- Turns a wafer chuck at up to 8,000 rpm and leads vacuum to it through its middle.
- Datum: lower face of the shaft seal, on the axis; heights upward.
- Seal: PTFE lip for a 6 mm shaft, touching at heights 3.5 to 5, running dry. The chamber's floor is at −6.
- Clamped in a stack: M8 × 1 nut (9 to 13), pulley of 8 mm bore (13 to 29, set screw at 25.5), spacer, 608 bearing (32 to 39), spacer, 608 bearing (47 to 54). The bearings' inner rings are 12.5 mm across.
- Slinger: bore 9.92 mm, pressed on from 58.5 to 64.5.
- Chuck: 1:5 tapered bore, 9.8 mm at its mouth at height 66, 9 mm long; above it a pocket 6.1 mm across flats, 7.9 mm round, ending at 78.5.
- The wafer's seat may run out by 0.03 mm at most.
- Peak torque 0.068 N·m. Resist and solvent can be drawn in, so a rod must pass through.
- 100 are needed each year.

A dry PTFE lip rubs on the tail at π × 0.006 × 8,000 / 60 = 2.5 m/s, so I want a hard, smooth and stainless surface. 420 stainless can be hardened there. The spindle is turned, its flats are milled, and it is ground in one holding, so that tail, bearing seats and taper share an axis.

- Diameters step up from the tail: 6 mm for the seal, 8 mm for nut, pulley and bearings, then an 11.5 mm collar. The collar presses only on the upper bearing's inner ring.
- Undercuts, 0.2 mm deep, let the grinding wheel run out at both shoulders.
- The nose tapers 1:5 from 10 mm and centres the chuck without play. Two flats above it, 6 mm apart, drive the chuck and leave the bore free.
- The bore is straight, 3 mm below and 4 mm above, so a rod cleans it.
- At the flats, taken as a 6 mm tube with a 4 mm bore, the torque gives 68 / 34 = 2 MPa. Bearings and bore set the sizes, not strength.

The model, in build123d:

```python
"""Spindle. The origin is the tail's lower end, 1 mm below the seal's lower face, which is the brief's datum.

The constants ending in _Z and _TOP are heights above the bench, which lies 57 mm below that datum.
"""

from build123d import *

UP = (Align.CENTER, Align.CENTER, Align.MIN)
SIDES = (-1, 1)
EDGE = 0.3
LEAD = 0.5
TAIL_Z, TAIL_D, TAIL_TIP, TAIL_LEAD = 56, 6, 4.8, 1.6
THREAD_Z = 65
THREAD_LEAD = 0.7
UNDERCUT, UNDERCUT_W = 0.2, 1  # the grinding wheel runs out here, at both shoulders
TAIL_BORE, NOSE_BORE, BORE_STEP_Z = 3, 4, 90
NUT_Z, NUT_H = 66, 4
PULLEY_Z = NUT_Z + NUT_H
PULLEY_L = 16
PULLEY_HUB_L = 7
BEARING_ID = 8
BEARING_W = 7
TOP_BEARING_Z = 104
COLLAR_Z = TOP_BEARING_Z + BEARING_W
NOSE_D, NOSE_Z, NOSE_TOP, NOSE_TAPER = 10, 122, 135, 1 / 5  # the ground taper centres the chuck without play, and seals it
TANG_D, TANG_FLATS, TANG_Z = 7.2, 6, 131.5  # two flats above the taper drive the chuck, and leave the vacuum bore clear for a cleaning rod
SPACER_D = 11.5
FLAT = 0.5
FLAT_W = 5
SET_SCREW_Z = PULLEY_Z + PULLEY_L - PULLEY_HUB_L / 2
SLINGER_Z = 113
SKIRT_DEPTH = 2.5
COLLAR_TOP = SLINGER_Z + SKIRT_DEPTH
CHUCK_Z = 123
CHUCK_TAPER_L = 9
NOSE_TIP, CHUCK_MOUTH, CHUCK_THROAT = (NOSE_D - NOSE_TAPER * (z - NOSE_Z) for z in (TANG_Z, CHUCK_Z, CHUCK_Z + CHUCK_TAPER_L))


def half_section(*points):
    """The half section (radius, height) of a round piece."""
    with BuildSketch(Plane.XZ, mode=Mode.PRIVATE) as section:
        Polygon(*points, align=None)
    return section.sketch


def rims(part, diameter, z):
    """The circular edges of that diameter at that height."""
    return [e for e in part.edges().filter_by(GeomType.CIRCLE) if abs(2 * e.radius - diameter) < 0.001 and abs(e.arc_center.Z - z) < 0.001]


thread, step, collar, seat, taper, tang, top = (z - TAIL_Z for z in (THREAD_Z, BORE_STEP_Z, COLLAR_Z, COLLAR_TOP, NOSE_Z, TANG_Z, NOSE_TOP))
nose, tip, rim, journal, tail = (d / 2 for d in (NOSE_D, NOSE_TIP, SPACER_D, BEARING_ID, TAIL_D))
with BuildPart() as spindle:  # the slinger's knurled seat is drawn smooth
    revolve(half_section(
        (TAIL_BORE / 2, 0), (TAIL_TIP / 2, 0), (tail, TAIL_LEAD), (tail, thread), (journal - THREAD_LEAD, thread),
        (journal, thread + THREAD_LEAD), (journal, collar), (rim, collar), (rim, seat), (nose, seat), (nose, taper),
        (tip, tang), (TANG_D / 2, tang), (TANG_D / 2, top), (NOSE_BORE / 2, top), (NOSE_BORE / 2, step + EDGE), (TAIL_BORE / 2, step)), Axis.Z)
    chamfer(rims(spindle, TANG_D, top), LEAD)
    for radius, shoulder in ((tail, thread), (journal, collar)):
        with BuildSketch(Plane.XY.offset(shoulder)):
            Circle(NOSE_D)
            Circle(radius - UNDERCUT, mode=Mode.SUBTRACT)
        extrude(amount=-UNDERCUT_W, mode=Mode.SUBTRACT)
    with Locations(*[(s * (TANG_FLATS + TANG_D) / 2, 0, tang) for s in SIDES]):
        Box(TANG_D, TANG_D, top - tang, align=UP, mode=Mode.SUBTRACT)
    with Locations((journal, 0, SET_SCREW_Z - TAIL_Z)):
        Box(2 * FLAT, BEARING_ID, FLAT_W, mode=Mode.SUBTRACT)

result = spindle.part
```
